This is the right-hand arm that carries a beach rover's litter scoop from a servo. Sizes are from the pivot with the scoop level, and sideways from the rover's centreline. The servo's horn faces outward at 150 mm, with M3 threads 12 mm either side of the pivot on a line sloping 45 degrees down and forward. The scoop's side is at 107 mm and brings M3 screws at 195 mm forward, 101 mm down, and 185 mm forward, 116 mm down. The front tyre, 130 mm in diameter, has its axle 131 mm below the pivot and its inner side at 151.5 mm. With the scoop 4 degrees below level, a fixed stop meets the arm's lower edge 59 mm along that slope, 25 mm off its line. A snag puts 5.5 N m on this arm. Sun and sand; 20 a year.

The arm starts outside the tyre's inner side and must end well inside it. I make it a flat plate, 5 mm thick and 50 mm wide, that leans inward by 3 degrees. Its outer face is at 154 mm by the pivot and 150.5 mm at the height of the tyre's top.

The width puts the lower edge 25 mm off the slope's line, where the stop meets it. A 5.5 N m snag bends the plate edgewise: 5,500 / (5 x 50² / 6) = 2.6 MPa. Printing in ASA on the flat outer face keeps that stress along the layers.

The horn's pocket and bolt seats are cut square to the pivot despite the lean. An 8 mm hole reaches the horn's own screw. A hollow block with 4 mm walls spans the gap to the scoop and holds two inserts. Sand leaves by its open top and an opening in its rear wall, but only as the arm swings the scoop up and over to empty it: with the scoop level, that opening is 27 mm above the hollow's floor.

The part in CadQuery (millimetres):

```python
"""Right arm."""

import math
import cadquery as cq

M3 = 3.4
INSERT_D = 4
LEAD_IN = 0.4
HORN_REACH = 12
HORN_W = 9
HORN_SINK = 1
ARM_X, ARM_T, ARM_W, ARM_SLOPE, ARM_HOLE = 149, 5, 50, 45, 8
ARM_LEAN = 3  # inward from the horn down to the scoop, so that the arms pass inboard of the front tyres
NUT_SEAT_D, NUT_SINK = 10, 0.8  # seats square to the horn's bolts, with room for a socket
BLOCK_R, BLOCK_RIM, DRAIN_X, DRAIN = 60, 10, 119, (13, 7)
BLOCK_WALL, BLOCK_FLOOR, BLOCK_BOSS, BLOCK_SEAT = 4, 2.4, 11, 8
SCOOP_HALF = 107
SCOOP_BACK = 157
SCOOP_TOP = 91
CHEEK_FRONT = 205
CHEEK_SCREWS = ((195, 101), (185, 116))
FLAP_SCREW = (83, 106)
LEFT = (1, 0, 0)
REAR = (0, 1, 0)
SIDES = (1, -1)


def peg(at, d, length):
    return cq.Workplane("YZ", origin=at).circle(d / 2).extrude(length)


def bore(at, d, depth, lead_in=LEAD_IN):
    """A hole with a lead-in at its mouth."""
    mouth = cq.Solid.makeCone(d / 2 + lead_in, d / 2, lead_in, cq.Vector(*at), cq.Vector(*LEFT))
    return peg(at, d, depth).union(cq.Workplane(obj=mouth))


HORN_BOLTS = [(s * HORN_REACH * math.cos(math.radians(ARM_SLOPE)), s * HORN_REACH * math.sin(math.radians(ARM_SLOPE))) for s in SIDES]
LEAN = math.radians(ARM_LEAN)
ARM_FACE = cq.Plane((ARM_X + ARM_T, 0, 0), REAR, (math.cos(LEAN), 0, -math.sin(LEAN)))  # the left arm's outer face


def block(inset, below, height):
    """The block that spaces the arm from the scoop."""
    inboard = min(inset, BLOCK_WALL)  # its mouth has no rim on the scoop's side, so that the support comes out
    outer = ARM_X + ARM_T - below * math.tan(LEAN)
    plan = cq.Workplane("XY", origin=(0, 0, -below))
    bounds = (
        plan.moveTo(SCOOP_HALF + inboard, -SCOOP_BACK - inset - BLOCK_R)
        .rect(outer - SCOOP_HALF - inboard - inset, BLOCK_R, centered=False)
        .extrude(height)
    )
    return (
        cq.Workplane("XY", origin=(0, 0, -below))
        .moveTo(SCOOP_HALF, BLOCK_R - CHEEK_FRONT)
        .circle(BLOCK_R - inset)
        .extrude(height)
        .intersect(bounds)
    )


def make_left_arm():
    """A flat plate that leans inward; the seats of horn, nuts and scoop are square to the pivot."""
    slope, bottom = math.radians(ARM_SLOPE), SCOOP_TOP + ARM_W
    edge_f, edge_d = ARM_W / 2 * math.sin(slope), ARM_W / 2 * math.cos(slope)
    crook, elbow = edge_f + (SCOOP_TOP + edge_d) / math.tan(slope), (bottom - edge_d) / math.tan(slope) - edge_f
    # points forward of and below the pivot
    points = [(edge_f, -edge_d), (crook, SCOOP_TOP), (SCOOP_BACK, SCOOP_TOP), (SCOOP_BACK, bottom), (elbow, bottom), (-edge_f, edge_d)]
    size = 3 * CHEEK_FRONT
    inside = cq.Workplane(ARM_FACE).workplane(offset=-ARM_T).rect(size, size).extrude(-ARM_W)
    outside = cq.Workplane(ARM_FACE).rect(size, size).extrude(ARM_W)

    arm = (
        cq.Workplane("YZ", origin=(ARM_X, 0, 0))
        .polyline([(-forward, -below) for forward, below in points])
        .close()
        .extrude(ARM_W / 2, both=True)
        .union(peg((ARM_X - ARM_W / 2, 0, 0), ARM_W, ARM_W))
        .cut(inside)
        .union(block(0, SCOOP_TOP, -ARM_W))
        .cut(outside)
        .cut(block(BLOCK_RIM, SCOOP_TOP, -BLOCK_FLOOR))
        .cut(block(BLOCK_WALL, bottom - BLOCK_FLOOR, ARM_W - 2 * BLOCK_FLOOR))
    )
    drain = cq.Workplane(
        "XY", origin=(DRAIN_X, -SCOOP_BACK - BLOCK_WALL, -FLAP_SCREW[1] + 1 - DRAIN[1])
    ).box(DRAIN[0], BLOCK_WALL, DRAIN[1], centered=False)
    arm = arm.cut(drain)
    for forward, below in CHEEK_SCREWS:
        at = (SCOOP_HALF, -forward, -below)
        arm = arm.union(peg(at, BLOCK_BOSS, BLOCK_SEAT)).cut(bore(at, INSERT_D, BLOCK_SEAT))

    horn = (
        cq.Workplane("YZ", origin=(ARM_X + HORN_SINK, 0, 0))
        .slot2D(2 * HORN_REACH + HORN_W + 0.4, HORN_W + 0.4, ARM_SLOPE)
        .extrude(-ARM_T)
    )
    arm = arm.cut(horn).cut(peg((ARM_X + HORN_SINK, 0, 0), ARM_HOLE, ARM_T))
    for y, z in HORN_BOLTS:
        arm = arm.cut(peg((ARM_X, y, z), M3, ARM_T))
        arm = arm.cut(peg((ARM_X + ARM_T - NUT_SINK, y, z), NUT_SEAT_D, ARM_T))
    return arm.rotate((0, 0, 0), (0, 1, 0), -ARM_LEAN)  # the outer face square to x, to lie on the printer's bed


left = make_left_arm()
result = left.mirror("YZ")
```
